This crossbeam ties a drone's two front legs and carries its forward payload. Datum: aircraft centreline, on the beam's line and underside; x left, y to the rear, z up.

- Leg clamps at both ends have faces rising outward at 20°, with M4 holes at x = ±177.4, z = 5.2 and x = ±187.7, z = 9.0.
- Launcher posts at x = -154 and -46, and sight pillars at x = -130 and -70, all M4 on the line.
- Camera below and rangefinder above share four M3 screws on a 30 mm square round (80, -93). The camera's plug needs a 14 mm bushed hole close behind.
- A tank, upright at (80, 139), has a shoulder of radius 133.5 here. Steady it over 60° of arc through 3.5 mm of rubber.
- Landing at 3 g: 85 N at x = -100, 22 N at the camera.
- Outdoors; 100 a year.

Everything except the leg faces lies in one plane, so the beam is a flat laser-cut blank with two bends. I choose 5052-H32, which bends cold without cracking at a 6 mm inside radius, in 4 mm sheet.

The main strip is 24 mm wide. With the leg clamps about 183 mm out, the landing loads make 85 × 83 × 283 / 366 = 5.5 N m, plus 0.5 from the camera. Even across a screw hole, where 52 mm³ remains, that is 115 MPa against a yield near 190.

The ends turn up 20° at x = ±163 and run 35 mm, flat on the clamps. A tongue 60 mm wide reaches forward to the camera screws, with the bushed hole 36 mm ahead of the beam's line. Its root has 10 mm fillets, because the camera shakes there. An arc of radius 137 round the tank is cut into the back edge, between two short horns, which leaves the 3.5 mm for rubber.

The part in build123d (millimetres):

```python
"""Front beam. The origin lies on the aircraft's centreline, 139 behind the beam's line and level with its underside."""

from functools import cache
from math import cos, radians, sin, tan
from build123d import *

BOTH = (1, -1)
UP = (Align.CENTER, Align.CENTER, Align.MIN)
CLEAR = {2: 2.4, 2.5: 2.9, 3: 3.4, 4: 4.5, 5: 5.5}  # clearance holes
SKID_X = 347
SKID_Z = 22
LEG_SPLAY = 20
BEAM_Z, BEAM_T, BEAM_Y, BEAM_W, BEAM_KNEE, BEAM_END, BEAM_BEND = 433, 4, 139, 24, 163, 35, 6
BEAM_REACH = (SKID_X - BEAM_KNEE) * cos(radians(LEG_SPLAY)) - (BEAM_Z - SKID_Z) * sin(radians(LEG_SPLAY))
COLLAR_HOLES = (-6, -17)
LAUNCHER_X = -100
SADDLE_HALF = 50
POST = (8, 12)
STANDOFF_X = 30
TANK_X = 80
STEADY_R = 137
STEADY_ANGLE = 30
STEADY_HORN = 7
GIMBAL_X = 80
GIMBAL_Y = -232
BEAM_WIRE, BEAM_WIRE_HOLE = (GIMBAL_X, GIMBAL_Y + 57), 14  # passes the gimbal's plug
MOUNT_SCREWS = [(a * 15, b * 15) for a in BOTH for b in BOTH]


def add_round(at, way, d, long, mode=Mode.ADD):
    with Locations(Plane(at, z_dir=way)):
        Cylinder(d / 2, long, align=UP, mode=mode)


def hole(at, way, d, deep):
    add_round(at, way, d, deep, Mode.SUBTRACT)


def hollows(sketch):
    """The inside corners of a sketch's outline."""
    face = sketch.faces()[0]
    around = [Vector(0.2 * cos(radians(a)), 0.2 * sin(radians(a))) for a in range(5, 360, 15)]
    return [v for v in face.outer_wire().vertices() if sum(face.is_inside(Vector(v) + step) for step in around) > 12]


def swing(point, angle):
    a = radians(angle)
    return point[0] * cos(a) - point[1] * sin(a), point[0] * sin(a) + point[1] * cos(a)


def drilled(holes):
    for x, y, d in holes:
        with Locations((x, y)):
            Circle(d / 2, mode=Mode.SUBTRACT)


POST_X = [LAUNCHER_X + s * (SADDLE_HALF + POST[0] / 2) for s in BOTH]
STANDOFFS_X = [LAUNCHER_X + s * STANDOFF_X for s in BOTH]


def beam_plan(side, half):
    """The beam from above, reaching half to each end; side -1 is the front one, with the gimbal's tongue."""
    with BuildSketch() as plan:
        with Locations((0, side * BEAM_Y)):
            Rectangle(2 * half, BEAM_W)
        if side < 0:
            with Locations((GIMBAL_X, (GIMBAL_Y - 28 - BEAM_Y) / 2)):
                RectangleRounded(60, -GIMBAL_Y + 28 - BEAM_Y, 6)
            fillet(hollows(plan.sketch_local), 10)
            drilled([(GIMBAL_X + x, GIMBAL_Y + y, CLEAR[3]) for x, y in MOUNT_SCREWS] + [(*BEAM_WIRE, BEAM_WIRE_HOLE)])
        reach, tip = swing((0, STEADY_R), -STEADY_ANGLE - 1)  # two horns carry the cradle round the tank
        with Locations((TANK_X, side * (tip + BEAM_Y) / 2)):
            RectangleRounded(2 * (reach + STEADY_HORN), BEAM_Y - tip, 3)
        fillet(hollows(plan.sketch_local), 3)
        drilled([(x, side * BEAM_Y, CLEAR[4]) for x in POST_X + STANDOFFS_X] + [(TANK_X, 0, 2 * STEADY_R)])
    return plan.sketch


def beam(side):
    lean = radians(LEG_SPLAY)
    with BuildPart() as piece:
        with BuildSketch(Plane.XZ) as front:
            knees = (BEAM_KNEE, BEAM_KNEE - BEAM_T * tan(lean / 2))
            tip = (BEAM_KNEE + BEAM_END * cos(lean), BEAM_END * sin(lean))
            end = [(knees[0], 0), tip, (tip[0] - BEAM_T * sin(lean), tip[1] + BEAM_T * cos(lean)), (knees[1], BEAM_T)]
            Polygon(*end, *[(-x, z) for x, z in end[::-1]], align=None)
            for x, radius in zip(knees, (BEAM_BEND + BEAM_T, BEAM_BEND)):
                fillet([v for v in front.vertices() if abs(abs(v.X) - x) < 0.01], radius)
        extrude(amount=300, both=True)
        extrude(beam_plan(side, 250), amount=40, mode=Mode.INTERSECT)
        for s in BOTH:
            for x in COLLAR_HOLES:
                hole((s * (BEAM_KNEE + (BEAM_REACH + x) * cos(lean)), side * BEAM_Y, (BEAM_REACH + x) * sin(lean)), (-s * sin(lean), 0, cos(lean)), CLEAR[4], BEAM_T)
    return piece.part


@cache
def make_front_beam():
    return beam(-1)


result = make_front_beam()
```
